- Keeps drilling chips out of the slots and force sensors round a measuring spindle.
- Datum: spindle axis, z = 0 at the top face of the fixed suspension plate (240 × 280 mm).
- The plate's slots and sprung ring lie within 170 mm diameter; only the plate outside that is fixed. It has two M5 threads on a 188 mm circle, at 120° and 300° from +x.
- Spindle nose: 136 mm diameter from z = 132 to 160. Above it, from z = 160, turns an arbor rim of 150 mm diameter.
- Two lifting beams pass at x = ±85 mm, from z = 140 upward.
- A grease nipple, 8.1 mm over its corners, stands out along +x at z = 16.5 to a radius of 110 mm and moves with the spindle.
- Nothing sprung or turning may be touched: contact would falsify the measurement.
- No load but falling chips. Quantity: 12 a year.

This is a cover that must be round, true and clear of everything that moves, so I turn it from aluminium hollow bar and anodise it.

It needs two diameters. At the foot it must span the slots, so the bore is 172 mm and the skirt 178 mm. Carried up at that size it would hit the beams at 85 mm, so a cone brings the outside in to 148 mm, over a 140 mm bore. That leaves 11 mm to each beam and 2 mm to the nose.

The top stops 3 mm under the arbor's rim, which overhangs it by 1 mm, so chips fall outside. The cone sheds them further.

The foot is a 204 mm flange, 10 mm thick, with two 5.5 mm holes; nothing pulls on it, so two screws are enough. An 11 mm hole lets the grease nipple through without contact.

The part in build123d (millimetres):

```python
"""Chip shroud. Stands on the fixed part of the upper plate and ends under the arbor's rim; it covers slots and sensor, and touches nothing that is sprung.

Here the plate's top face, the brief's z = 0, lies at z = 40."""

import math
from collections import namedtuple
from build123d import *

X = Vector(1, 0, 0)
Z = Vector(0, 0, 1)
CUT = Mode.SUBTRACT
Chamfer = namedtuple("Chamfer", "size")
C05 = Chamfer(0.5)
C1 = Chamfer(1)
CLEAR = {3: 3.4, 4: 4.5, 5: 5.5, 6: 6.6, 8: 9, 10: 11, 12: 13.5, 16: 17.5}


def at(origin, z=Z, x=None):
    """The place whose z axis, and if it matters x axis, point as given."""
    return Location(Plane(origin, x_dir=x, z_dir=z))


def grid(xs, ys, zs):
    """Points at every combination; each of the three is a number or several."""
    xs, ys, zs = (v if isinstance(v, (tuple, list)) else (v,) for v in (xs, ys, zs))
    return [(x, y, z) for x in xs for y in ys for z in zs]


def ring(d, count, z, start=0, centre=(0, 0)):
    turns = [math.radians(start + 360 * k / count) for k in range(count)]
    return [(centre[0] + d / 2 * math.cos(a), centre[1] + d / 2 * math.sin(a), z) for a in turns]


def rods(d, starts, way, length, mode=Mode.ADD):
    with Locations(*[at(start, way) for start in starts]):
        Cylinder(d / 2, length, align=(Align.CENTER, Align.CENTER, Align.MIN), mode=mode)


def drill(d, starts, way, depth):
    rods(d, starts, way, depth, CUT)


def outline(*corners):
    """A sketch through corners (u, v), (u, v, radius) or (u, v, chamfer)."""
    with BuildSketch() as sketch:
        Polygon(*[corner[:2] for corner in corners], align=None)
        for u, v, edge in (corner for corner in corners if len(corner) == 3):
            vertex = sketch.vertices().sort_by_distance((u, v, 0))[0]
            if isinstance(edge, Chamfer):
                chamfer(vertex, edge.size)
            else:
                fillet(vertex, edge)
    return sketch.sketch


def turned(*corners, mode=Mode.ADD):
    """Revolves corners (diameter, z), with a radius or chamfer as a third value, about z."""
    revolve(Plane.XZ * outline(*[(corner[0] / 2, *corner[1:]) for corner in corners]), Axis.Z, mode=mode)


UPPER_PLATE = (240, 280, 40)
SPACER_BORE = 172
CARTRIDGE_D = 96
GREASE_POINTS = grid(CARTRIDGE_D / 2, 0, (56.5, -241))  # seats of two grease nipples; only the first one's passes through the shroud
NIPPLE_HOLE_D = 11
NOSE_Z = 200
NOSE_D = 136
SEAT_D = 150
SHROUD_D, SHROUD_BORE, SHROUD_FOOT, SHROUD_Z = SEAT_D - 2, NOSE_D + 4, 204, (UPPER_PLATE[2], 72, NOSE_Z - 3)
SHROUD_SCREWS, SHROUD_FOOT_T = ring(188, 2, UPPER_PLATE[2], 120), 10

foot, shoulder, top = SHROUD_Z
with BuildPart() as shroud:
    turned((SPACER_BORE, foot), (SHROUD_FOOT, foot), (SHROUD_FOOT, foot + SHROUD_FOOT_T, C1), (SPACER_BORE + 6, foot + SHROUD_FOOT_T),
           (SPACER_BORE + 6, shoulder - 3), (SHROUD_D, shoulder + 12), (SHROUD_D, top, C05),
           (SHROUD_BORE, top), (SHROUD_BORE, shoulder - 5), (SPACER_BORE, shoulder - 5, 1))
    drill(CLEAR[5], SHROUD_SCREWS, Z, SHROUD_FOOT_T)
    drill(NIPPLE_HOLE_D, GREASE_POINTS[:1], X, SHROUD_FOOT / 2)

result = shroud.part
```
